This gear turns the hollow input shaft of a robot's base reducer. Cables pass through the shaft, so the motor sits to one side and drives through an idler.

- Shaft: 70 diameter, with an 80 shoulder on one side of the gear and a ball bearing 24 away from that shoulder
- Key: 8 wide, standing 3 above the shaft, 13 long
- Idler: module 2, 46 teeth, 20° pressure angle, 22 wide, at 114 centres, with one face level with the shoulder
- Gear room: 190 diameter, partly filled with oil
- Peak torque 54 N m in both directions; about 1,070 rpm
- It must stay put on the shaft for the robot's life, without a nut
- One per robot, 100 a year

At 114 centres, module 2 leaves 2 × 114 / 2 − 46 = 68 teeth. The tip diameter of 140 clears the gear room.

The face is 20 wide. That leaves 4 to the bearing and lets the wider idler cover the whole tooth if it sits up to 2 off toward the shoulder; if it sits off toward the bearing, it leaves that much of the tooth bare. The tooth force is 54 / 0.068 = 800 N, a light load, but the gear reverses all day in oil. It is therefore 16MnCr5, turned, hobbed, broached and case-hardened.

The bore is ground after hardening to 0.03 under the shaft and pressed on against the shoulder, so no nut is needed. The key backs the press fit; if it carried everything, its side would see 54 / 0.035 / (13 × 3) = 40 MPa. Small lead-ins at both ends start the press. The teeth are thinned by 0.12 for play.

CAD program (CadQuery, mm):

```python
"""Axis 1 wheel."""

import math
import cadquery as cq

KEY = (8, 3)  # width, height over the shaft: DIN 6885, but lower keys on the four hollow shafts
PRESS = 0.03
LEAD_IN = 0.5
module, count, width, shaft = 2, 68, 20, 70
thinned = 0.06  # thinned: modules taken off each tooth


def polar(r, angle):
    return r * math.cos(math.radians(angle)), r * math.sin(math.radians(angle))


def teeth():
    """The outline of a 20 degree involute wheel, with a tooth on +x."""
    pitch, pressure = module * count / 2, math.radians(20)
    base, root, tip = pitch * math.cos(pressure), pitch - 1.25 * module, pitch + module
    middle = (root + tip) / 2

    def half(r):
        roll = math.acos(min(base / r, 1))
        return math.degrees((math.pi / 2 - thinned) / count + math.tan(pressure) - pressure - math.tan(roll) + roll)

    sketch = cq.Workplane("XY").moveTo(*polar(root, half(root) - 360 / count))
    for angle in [360 * k / count for k in range(count)]:
        sketch = (
            sketch.lineTo(*polar(root, angle - half(root)))
            .threePointArc(polar(middle, angle - half(middle)), polar(tip, angle - half(tip)))
            .lineTo(*polar(tip, angle + half(tip)))
            .threePointArc(polar(middle, angle + half(middle)), polar(root, angle + half(root)))
        )
    return sketch.close()


# The wheel is pressed onto its shaft, with a lead-in at both ends of the bore
r = (shaft - PRESS) / 2
bore = (
    cq.Workplane("XZ")
    .polyline([
        (0, 0),
        (r + LEAD_IN, 0),
        (r, LEAD_IN),
        (r, width - LEAD_IN),
        (r + LEAD_IN, width),
        (0, width),
    ])
    .close()
    .revolve(360, (0, 0, 0), (0, 1, 0))
)

# The keyway on +x
key_width, height = KEY
top, inner = shaft / 2 + height + 0.2, shaft / 2 - 1.5
keyway = (
    cq.Workplane("XY")
    .center((top + inner) / 2, 0)
    .rect(top - inner, key_width)
    .extrude(width)
)

result = teeth().extrude(width).cut(bore).cut(keyway)
```
